- One a year: a bracket that carries a satellite antenna's stalk on the outside of a tub's aft wall.
- Datum: the wall's outer face, on the centreline, at rim height.
- The stalk stands upright with its axis 21 mm behind the wall and its underside at rim height. It has a 28 mm square flange, 2.5 mm thick, with four holes on a 20 mm square for 2.9 x 9.5 tapping screws.
- The wall has two M3 bolt holes, 18 mm either side of the centreline and 25 mm below the rim.
- Stalk and antenna weigh under 0.1 kg. The real load is a 10 N knock at the antenna, 141 mm above the rim.
- It lives in rain and sun.

The knock sets the shape. Pushed aft, the bracket pivots on its lower edge, and the bolts lie only 9 mm above that. They see 10 N x 175 mm / 9 mm = 194 N, 97 N each, which M3 carries easily.

It is an angle: a 9 mm thick top, 38 x 50 mm, and a 4 mm leg that reaches 34 mm down the wall. The top is that thick so the tapping screws, which pass 2.5 mm of flange, get 7 mm of grip in 2.3 mm pilot holes. A 4 mm triangular web joins top and leg between the two bolts, so the corner doesn't flex.

Printed PETG suits a single small bracket, and a coat of paint keeps off the sun. It prints upside down on its top face. Leg and web then grow straight up with no supports, and the face under the stalk comes out flat.

The part in CadQuery (millimetres):

```python
"""Stalk foot. The origin is on the stalk's axis at rim height, 21 mm aft of the wall's outer face; X points forward to the wall, Z up."""

import cadquery as cq

TUB_X = (-282, 316)
STALK_X, STALK_Z, STALK_SCREW = -303, 470, 10
STALK_WALL_SCREW = (18, 445)
M3_CLEAR = 3.4
PILOT = 2.3

wall = TUB_X[0] - STALK_X
foot = (
    cq.Workplane("XZ")
    .moveTo(-17, 0)
    .lineTo(-17, -9)
    .lineTo(wall - 7, -9)
    .tangentArcPoint((wall - 4, -12), relative=False)
    .lineTo(wall - 4, -34)
    .lineTo(wall, -34)
    .lineTo(wall, 0)
    .close()
    .extrude(25, both=True)
)
foot = (
    foot.faces(">X")
    .workplane(origin=(wall, 0, 0))
    .pushPoints([(s * STALK_WALL_SCREW[0], STALK_WALL_SCREW[1] - STALK_Z) for s in (-1, 1)])
    .hole(M3_CLEAR)
)
foot = (
    foot.faces(">Z")
    .workplane(origin=(0, 0, 0))
    .rect(2 * STALK_SCREW, 2 * STALK_SCREW, forConstruction=True)
    .vertices()
    .hole(PILOT)
)
rib = (
    cq.Workplane("XZ")
    .polyline([(-12, -9), (wall - 4, -9), (wall - 4, -32)])
    .close()
    .extrude(2, both=True)
)

result = foot.union(rib)
```
